- Fixed on a sliding aluminium beam, it hits a shock absorber's rod if the beam overruns.
- The beam's top wall is 15 mm thick, in 6063-T6, reachable only from above.
- Rod: 8 mm across, axis 20 mm above that wall's surface, moving along the beam.
- Average force 11.1 kN, always on the same face.
- A stationary block passes 27 mm above the surface.
- Press shop, oily. 80 pieces a year.

Screws alone shouldn't take 11.1 kN in shear, so the dog sits 5 mm deep in a pocket of the beam and its rear face pushes on the pocket's wall. With R5 corners and a 0.5 mm bottom chamfer, about 20 x 4.5 mm of flat bears there, at roughly 120 MPa.

It is milled from C45, 30 x 26 mm with 0.06 mm of play, and 29 mm high. That puts its top 24 mm above the beam, level with the top of the rod and 3 mm under the passing block.

The blow tips the dog backward, so its two M6 screws stand 4 mm toward the struck face, 17 mm from the heel. They then hold about 7.3 kN each. Their heads are sunk 14 mm. Between the counterbores a 6 mm web stands right behind the rod and takes about 260 MPa.

The part in CadQuery (millimetres):

```python
"""Stop dog. Its face toward +Y strikes the buffer.

Z = 0 is its underside, 5 below the surface of the beam's top wall; CHANNEL_Z (that surface) and DOG_TOP count from the beam's underside.
"""

import cadquery as cq

CLEAR = {4: 4.5, 5: 5.5, 6: 6.6, 8: 9, 10: 11}
LEAD_IN = 0.5
CHANNEL_Z = 185
DOG_W, DOG_L, DOG_R, DOG_TOP = 30, 26, 5, 209
DOG_SINK, DOG_CBORE, DOG_SCREWS = 5, (11, 14), [(-8.5, 4), (8.5, 4)]  # the pocket in the beam takes the blow
DOG_H = DOG_TOP - CHANNEL_Z + DOG_SINK
FIT = 0.03

dog = (
    cq.Workplane("XY")
    .rect(DOG_W - 2 * FIT, DOG_L - 2 * FIT)
    .extrude(DOG_H)
    .edges("|Z")
    .fillet(DOG_R)
    .faces("<Z")
    .edges()
    .chamfer(LEAD_IN)
    .faces(">Z")
    .workplane(origin=(0, 0, DOG_H))
    .pushPoints(DOG_SCREWS)
    .cboreHole(CLEAR[6], *DOG_CBORE)
)

result = dog
```
